A rubber jaw presses on sample tubes and has to be replaceable. It needs a hard core, moulded in, by which it is screwed to its arm. The datum is the centre of the jaw's back face, which lies on the arm.

- The arm is 7.94 mm thick. Two M3 x 12 countersunk screws come through it from behind, flush, 7 mm above and below the datum.
- The rubber is 28 mm high and 18.4 mm wide. The notch for the tube comes within 9.1 mm of the back face. From 2 mm above the datum downward, the rubber is only 7 mm thick.
- Keep at least 2 mm of rubber at the top, at the bottom and in front.
- The jaw presses with up to 64 N, and the tube pulls it upward with 20 N.
- Serum and disinfectant may creep in behind the rubber.
- Quantity: 480 a year.

The core is there to hold two threads and spread the screws' pull in the rubber. A small tapped plate is enough. Stainless 304 resists rust if liquid gets behind the rubber, though salt from serum or a chlorine disinfectant trapped there can pit it in time. Pits do little harm to so thick a plate, but a jaw whose rubber lifts from it must be changed.

The thickness follows from the screws: 12 mm less the 7.94 mm arm leaves 4.06 mm of thread. A 4.76 mm plate takes all of it, and the tips end 0.7 mm short of its front. That leaves 4.4 mm of rubber before the notch and 2.2 mm in front of the thinner lower part.

It is 24 mm high, with 2 mm of rubber above and below, and 10 mm wide, so rubber wraps round all its edges and keeps it from shifting up, down or sideways. Its back lies bare on the arm and its edges are straight, so only the bond keeps the rubber from coming off forwards. The plate must therefore be degreased, blasted and coated with a rubber-to-metal bonding agent before it is moulded in. The M3 threads sit 14 mm apart, 5 mm from the ends. They run right through, so screws in the mould must fill them up to the plate's front, or rubber will flow in.

Laser cutting gives the outline with 1 mm corners. Tumbling takes off the sharp edges, which would otherwise start tears.

CAD program (build123d, mm):

```python
"""Jaw insert.

x runs from the tube's axis toward the arm, y across the jaw, z up from the floor. The brief's datum lies at (17.5, 0, 944).
"""

from build123d import *

T_LINK = 4.76
FIVE_16 = 7.94


def grid(us, vs):
    return [(u, v) for u in us for v in vs]


def both(size, middle=0):
    return (middle - size, middle + size)


ARM_X = (17.5, 17.5 + FIVE_16)
JAW_Z, JAW_SCREWS = (930, 946, 958), grid([0], (937, 951))
CUT = Mode.SUBTRACT
WAYS = {"+X": (1, 0, 0), "-X": (-1, 0, 0), "+Y": (0, 1, 0), "-Y": (0, -1, 0), "+Z": (0, 0, 1), "-Z": (0, 0, -1)}
ORIGIN = [(0, 0)]


def plane(axis, at):
    return {"X": Plane.YZ.offset(at), "Y": Plane.XZ.offset(-at), "Z": Plane.XY.offset(at)}[axis]


def pull(sketch, axis, span, mode):
    extrude(sketch.sketch, amount=abs(span[1] - span[0]), dir=WAYS["+" + axis], mode=mode)


def pads(axis, span, size, places=ORIGIN, radius=0, mode=Mode.ADD):
    """Rectangles, with round corners if a radius is given."""
    with BuildSketch(plane(axis, min(span))) as sketch:
        with Locations(*places):
            RectangleRounded(*size, radius) if radius else Rectangle(*size)
    pull(sketch, axis, span, mode)


def panel(axis, span, us, vs, radius=0, mode=Mode.ADD):
    pads(axis, span, (us[1] - us[0], vs[1] - vs[0]), [(sum(us) / 2, sum(vs) / 2)], radius, mode)


def rounds(axis, span, d, places=ORIGIN, mode=Mode.ADD):
    with BuildSketch(plane(axis, min(span))) as sketch:
        with Locations(*places):
            Circle(d / 2)
    pull(sketch, axis, span, mode)


def holes(axis, span, d, places=ORIGIN):
    rounds(axis, span, d, places, CUT)


def inset(span, by):
    return (span[0] + by, span[1] - by)


def jaw_insert(mode):
    panel("X", (ARM_X[0] - T_LINK, ARM_X[0]), both(5), inset(JAW_Z[::2], 2), 1, mode)


with BuildPart() as insert:
    jaw_insert(Mode.ADD)
    holes("X", (0, ARM_X[0]), 3, JAW_SCREWS)

result = insert.part
```
